Two joints of a robot arm are driven by a toothed belt onto a hollow reducer. This pulley sits on the reducer's input shaft. 1,200 a year.

Datum: the end face of the input shaft, on its axis.

- Shaft: 54 mm outside, 36 mm bore, with six M4 threads on a 45 mm circle. The reducer's fixed housing begins 7 mm behind the end face.
- The bore must stay open, because in one of the joints cables pass through it.
- Belt: HTD 5M, 9 wide. This pulley needs 40 teeth.
- The motor's pulley has flanges. The belt is hung on it first and must then slide onto this one from the front.
- Torque: 5.1 N m at peak, up to 4,800 rpm.
- A cover lies 12 mm in front of the end face.

Forty teeth at 5 mm pitch give a tip diameter of 62.5, only a little more than the shaft. So I let the rim reach 3 mm back over the shaft's 54 mm outside, which centres the pulley and keeps the belt close to the shaft's bearing. The housing stays 4 mm clear.

The rim is 11 wide for the 9 mm belt and has no flanges, so the belt slides on from the front. The motor's flanges keep it in line.

A 4 mm web takes the six screws, and a 4 mm pocket in front of it hides their heads, so the pulley stands out only 8 mm. The screws' friction, 6 × 3 kN × 0.15 × 22.5 mm = 61 N m, is far above the 5.1 needed, and no key is required. The 36 mm bore runs straight through.

It is turned from 6061-T6, which keeps the spinning mass low. The teeth are then milled.

The part in FreeCAD (millimetres):

```python
"""Large gear pulley."""

import math
import FreeCAD as App
import Part
from FreeCAD import Vector

Z = Vector(0, 0, 1)
CLEARANCE = {3: 3.4, 4: 4.5, 5: 5.5, 6: 6.6}

GEAR_32 = dict(bore=36, input=(54, 45, 4))  # input: diameter, bolt circle, thread
JT1_BELT = dict(pitch=5, driven=40)
HTD = {5: dict(land=0.57, groove=3.2, depth=2.2),
       3: dict(land=0.38, groove=2.05, depth=1.3)}
GEAR_PULLEY = {5: (11, 3, 4), 3: (8, 3, 5)}  # width, pilot depth, web


def circle(pcd, count, z=0.0, start=0.0):
    angles = [math.radians(start + 360 * k / count) for k in range(count)]
    return [Vector(pcd / 2 * math.cos(a), pcd / 2 * math.sin(a), z) for a in angles]


def turned(profile):
    """A half section of (diameter, height), revolved about z."""
    points = [Vector(d / 2, 0, z) for d, z in profile]
    section = Part.Face(Part.makePolygon(points + points[:1]))
    return section.revolve(Vector(0, 0, 0), Z, 360)


def clear(gear, belt):
    """The clearance holes of the pulley screws."""
    _, pcd, size = gear["input"]
    grip = GEAR_PULLEY[belt["pitch"]][2]
    return [Part.makeCylinder(CLEARANCE[size] / 2, grip + 0.4, p, Z) for p in circle(pcd, 6, -grip - 0.2)]


def tip_diameter(belt, teeth):
    radius = teeth * belt["pitch"] / (2 * math.pi)
    return round(2 * (radius - HTD[belt["pitch"]]["land"]), 2)


def grooves(belt, teeth):
    """The tooth gaps of an HTD pulley, one of them on +x."""
    form, tip = HTD[belt["pitch"]], tip_diameter(belt, teeth) / 2
    r = form["groove"] / 2
    inner = tip - form["depth"] + r
    outer = inner + 2
    z = -20
    slot = Part.Wire([
        Part.Arc(Vector(inner, r, z), Vector(inner - r, 0, z), Vector(inner, -r, z)).toShape(),
        Part.LineSegment(Vector(inner, -r, z), Vector(outer, -r, z)).toShape(),
        Part.Arc(Vector(outer, -r, z), Vector(outer + r, 0, z), Vector(outer, r, z)).toShape(),
        Part.LineSegment(Vector(outer, r, z), Vector(inner, r, z)).toShape(),
    ])
    gap = Part.Face(slot).extrude(Vector(0, 0, 40))
    return [gap.rotated(Vector(0, 0, 0), Z, 360 * k / teeth) for k in range(teeth)]


def gear_pulley_section(gear, belt):
    width, pilot, web = GEAR_PULLEY[belt["pitch"]]
    bore = gear["bore"]
    d, hub, low = tip_diameter(belt, belt["driven"]), gear["input"][0], pilot - width
    pocket = [(bore, -web), (hub, -web), (hub, low)] if -web > low else [(bore, low)]
    return [*pocket, (d, low), (d, pilot), (hub + 0.6, pilot), (hub, pilot - 0.3), (hub, 0), (bore, 0)]


gear = GEAR_32
belt = JT1_BELT

pulley = turned(gear_pulley_section(gear, belt))
pulley = pulley.cut(grooves(belt, belt["driven"]))
pulley = pulley.cut(clear(gear, belt))

result = pulley
Part.show(result)
```
